- Holds one swivel caster above a robot's floor plate, because the caster is taller than the plate's height allows.
- Datum: swivel axis at the floor plate's top face, z up, y sideways.
- Caster: top plate 66 x 66 mm, four M6 screws from below on 50 x 50 mm, seat at z = 33.
- Floor plate: 6 mm mild steel with a round opening of 124 mm about the axis, through which the caster swivels freely.
- Load: two casters may carry the whole 115 kg, so 564 N each, upward.
- Room: a plastic cover slopes overhead at 45 degrees. It is 40 mm above the plate at y = 72 and rises inward.
- Indoors, on floors that are mopped.
- 800 a year.

The seat must stand 33 mm above the plate and span its opening. A U bent from one strip of 6 mm mild steel does this with two bends and no joint of its own; it is welded to the floor plate and coated with it.

The legs stand 132 mm apart inside, which leaves 4 mm of plate between the opening and each leg. The strip is 70 mm wide, just over the caster's plate. Taken as a simple beam, it sees 564 x 138 / 4 = 19.5 N m, or 46 MPa on 70 x 6 mm. Strength would allow thinner steel, but 6 mm gives the caster's M6 screws six pitches of thread, so they go in from below without nuts.

The bends have an inside radius of 8 mm. Their rounded outside also keeps the top corners well away from the sloping cover.

CAD program (OpenSCAD, mm):

```openscad
// Caster bridge.

$fn = 96;
eps = 0.01;

SIDES = [1, -1];

floor_z = 69;
floor_t = 6;
floor_top = floor_z + floor_t;
caster_h = 108;
caster_holes = 50;
bridge_span = 132;
bridge_w = 70;
bridge_r = 8;

inside_h = caster_h - floor_top;

module corners(length, width, x = 0, y = 0) {
    for (a = SIDES, b = SIDES)
        translate([x + a * length / 2, y + b * width / 2])
            children();
}

// A block from the height low up to h, with its top corners rounded.
module arch(span, h, r, low = 0) {
    hull() {
        for (a = SIDES)
            translate([a * (span / 2 - r), h - r])
                circle(r);
        translate([-span / 2, low])
            square([span, 1]);
    }
}

// The section of a sheet bent over the span, with the inside radius r.
module bent(span, h, t, r) {
    difference() {
        arch(span + 2 * t, h + t, r + t);
        arch(span, h, r, low = -eps);
    }
}

module bridge() {
    difference() {
        rotate([90, 0, 90])
            linear_extrude(bridge_w, center = true)
                bent(bridge_span, inside_h, floor_t, bridge_r);
        corners(caster_holes, caster_holes)
            translate([0, 0, inside_h - 1])
                cylinder(r = 3, h = floor_t + 2);
    }
}

bridge();
```
